A quadcopter arm is two upright plates face to face. This is the one under the screw heads, 4,000 a year. Distances are u along the arm, h above the body's floor.

- Mating plate: 5 mm thick, M3 nuts at (62.5, 10) and (142, 37), 3 mm dowels at (39.5, 13) and (215.3, 38.5), and the other half of each hold-down screw's way and nut pocket.
- Body: 3 mm floor below h = 0, 2 mm roof above h = 20, both from u = 25 to beyond 47.5. At u = 39.5 they have slots for the whole arm: 6.15 mm long in the floor, 10.15 mm in the roof. Round 5 mm standoffs between floor and roof touch the arm's outer faces at u = 47.5 and at 30.5 or 33, and hold it sideways.
- Motor seat: 1.5 mm plate below h = 27, with a 6.15 mm slot at u = 197.8; another plate above h = 47. The motor axis is at u = 204.8, and its screw heads hang up to 3 mm below the upper plate, within 10 mm of the axis along u.
- M3 screws from below at u = 31.5, 47.5 and 208.3 hold the arm down.
- Thrust: 10 N upward per arm. Stiffness matters most.
- A speed controller is tied on near u = 176. Wires run alongside.

Stiffness in the upright direction grows with depth cubed, so the plate fills the 20 mm between floor and roof and keeps that depth to the tip. It is routed from 5 mm phenolic laminate, which insulates the wires. At the hold-down screw at u = 47.5 this plate carries half of 10 × 157 N·mm, and even with the nut pocket the stress stays under 4 MPa.

The upper edge starts its step at u = 73.5 and the lower edge at 95, so the step is never thinner than the arm.

Tabs fit the three slots, with relieved roots so that the plates seat on the edges. Half-pockets 2.8 mm deep in the inner face hold M3 nuts by their flats, 5.5 mm above the lower edge. Dowel holes are blind and reamed.

A notch 21 × 4 mm clears the motor's screws, and a 50 × 6 mm slot takes ties. The outer edge is chamfered 0.4 mm to spare the wires.

The part in CadQuery (millimetres):

```python
"""Arm plate."""

from math import cos, radians, sin, sqrt
import cadquery as cq

SHEET = 1.5
UPPER_SHEET = 2
LOWER_SHEET = 3
ARM_SHEET = 5  # set to each batch as measured: the tab slots and the root standoffs follow it
M3_CLEAR = 3.2
INSIDE_R = 1.1  # the least inside corner of a routed plate, and the reliefs at tabs and their slots
STANDOFF_LENGTH = 20
END_CHAMFER = 0.3
WHEELBASE = 450
ARM_ANGLE, ARM_OFFSET = 30, 36
MOTOR_U = sqrt((WHEELBASE / 2) ** 2 - (ARM_OFFSET * cos(radians(ARM_ANGLE))) ** 2) - ARM_OFFSET * sin(radians(ARM_ANGLE))
ARM_DEPTH, ARM_RISE = STANDOFF_LENGTH, 27
ARM_ROOT_U = 25
UPPER_BEND_U, LOWER_BEND_U, BEND_RUN, BEND_R = 73.5, 95, 11, 20
ARM_SLOT_U, ARM_SLOT = 176, (50, 6, 2.5)
ARM_SCREWS = [(62.5, ARM_DEPTH / 2), (142, ARM_RISE + ARM_DEPTH / 2)]
ARM_BREAK = 0.4  # round the outer face: it leads the tabs into their slots and spares the wires
TAB = 10
TAB_LEAD = 0.6
LOWER_TAB = 6
ROOT_TAB_U = 39.5
TIP_TAB_U = MOTOR_U - 7  # clocks the motor box
MOTOR_NOTCH = (21, 4, 2)  # length, depth, corner: room for the motor's shaft clip and screw heads
ROOT_TIES_U, TIP_TIE_U = (31.5, 47.5), MOTOR_U + 3.5  # M3 screws draw the lower plate and the box's floor onto the arm's lower edge
TIES = [*[(u, 0) for u in ROOT_TIES_U], (TIP_TIE_U, ARM_RISE)]  # u, h
TIE_LEDGE, TIE_REACH = 5.5, 12  # from that edge to the nut, and to the centre of the round end of the screw's way
NUT_POCKET, NUT_POCKET_DEPTH = (8, 2.6), 2.8  # half an ISO 4032 M3 nut in each arm plate, its flats on the floors
DOWELS = [(ROOT_TAB_U, 13), (MOTOR_U + 10.5, ARM_RISE + 11.5)]  # keep the two plates' edges flush
DOWEL_D = 3
DOWEL_DEPTH = 3.5
BOX_OUTER = 14.5
ARM_TIP_U = MOTOR_U + BOX_OUTER


def add_tab(path, u, h, length, through, way):
    """Draw a tab and its two reliefs; way is 1 along a lower edge (u rising), -1 along an upper one."""
    a, r, end = way * length / 2, way * INSIDE_R, h - way * through
    return (
        path.lineTo(u - a - 2 * r, h)
        .threePointArc((u - a - r, h + r), (u - a, h))  # lets the plate seat on the arm's edge
        .lineTo(u - a, end)
        .lineTo(u + a, end)
        .lineTo(u + a, h)
        .threePointArc((u + a + r, h + r), (u + a + 2 * r, h))
    )


def arm_blank():
    """An arm from the side: x is u and y is h. Its tabs enter both centre plates and the motor box's floor."""
    top, notch_length, notch_depth, notch_r = ARM_RISE + ARM_DEPTH, *MOTOR_NOTCH
    notch_start, notch_end = MOTOR_U - notch_length / 2, MOTOR_U + notch_length / 2

    path = cq.Workplane("XY").moveTo(ARM_ROOT_U, 0)
    path = add_tab(path, ROOT_TAB_U, 0, LOWER_TAB, LOWER_SHEET, 1)
    path = path.lineTo(LOWER_BEND_U, 0).lineTo(LOWER_BEND_U + BEND_RUN, ARM_RISE)
    path = add_tab(path, TIP_TAB_U, ARM_RISE, LOWER_TAB, SHEET, 1)
    path = (
        path.lineTo(ARM_TIP_U, ARM_RISE)
        .lineTo(ARM_TIP_U, top)
        .lineTo(notch_end, top)
        .lineTo(notch_end, top - notch_depth)
        .lineTo(notch_start, top - notch_depth)
        .lineTo(notch_start, top)
        .lineTo(UPPER_BEND_U + BEND_RUN, top)
        .lineTo(UPPER_BEND_U, ARM_DEPTH)
    )
    path = add_tab(path, ROOT_TAB_U, ARM_DEPTH, TAB, UPPER_SHEET, -1)
    blank = path.lineTo(ARM_ROOT_U, ARM_DEPTH).close().extrude(ARM_SHEET)

    corners = [
        (ARM_ROOT_U, 0, 1),
        (LOWER_BEND_U, 0, BEND_R),
        (LOWER_BEND_U + BEND_RUN, ARM_RISE, BEND_R),
        (ARM_TIP_U, ARM_RISE, TAB_LEAD),
        (ARM_TIP_U, top, TAB_LEAD),
        (notch_end, top - notch_depth, notch_r),
        (notch_start, top - notch_depth, notch_r),
        (UPPER_BEND_U + BEND_RUN, top, BEND_R),
        (UPPER_BEND_U, ARM_DEPTH, BEND_R),
        (ARM_ROOT_U, ARM_DEPTH, 1),
    ]
    for u, end, length in [
        (ROOT_TAB_U, -LOWER_SHEET, LOWER_TAB),
        (ROOT_TAB_U, ARM_DEPTH + UPPER_SHEET, TAB),
        (TIP_TAB_U, ARM_RISE - SHEET, LOWER_TAB),
    ]:
        corners += [(u - length / 2, end, TAB_LEAD), (u + length / 2, end, TAB_LEAD)]
    for x, y, r in corners:
        blank = blank.edges("|Z").edges(cq.selectors.NearestToPointSelector((x, y, ARM_SHEET / 2))).fillet(r)
    return blank


slot_length, slot_width, slot_r = ARM_SLOT
slot = (
    cq.Workplane("XY")
    .box(slot_length, slot_width, ARM_SHEET, centered=(True, True, False))
    .edges("|Z")
    .fillet(slot_r)
    .translate((ARM_SLOT_U, ARM_RISE + ARM_DEPTH / 2, 0))
)
screws = cq.Workplane("XY").pushPoints(ARM_SCREWS).circle(M3_CLEAR / 2).extrude(ARM_SHEET)

# Sunk into the inner face: the ways of the tie screws, and the pockets of their nuts
ways = (
    cq.Workplane("XY")
    .pushPoints([(u, h + TIE_REACH / 2) for u, h in TIES])
    .slot2D(TIE_REACH + M3_CLEAR, M3_CLEAR, 90)
    .extrude(M3_CLEAR / 2)
)
pockets = (
    cq.Workplane("XY")
    .pushPoints([(u, h + TIE_LEDGE) for u, h in TIES])
    .box(*NUT_POCKET, NUT_POCKET_DEPTH, centered=(True, False, False))
    .edges("|Z")
    .fillet(INSIDE_R)
)

plate = (
    arm_blank()
    .faces(">Z")
    .edges()
    .chamfer(ARM_BREAK)
    .cut(slot)
    .cut(screws)
    .cut(ways)
    .cut(pockets)
    .copyWorkplane(cq.Workplane("YX"))  # faces -z, with x along h and y along u
    .pushPoints([(h, u) for u, h in DOWELS])
    .cskHole(DOWEL_D, DOWEL_D + 2 * END_CHAMFER, 90, depth=DOWEL_DEPTH)
)

result = plate
```
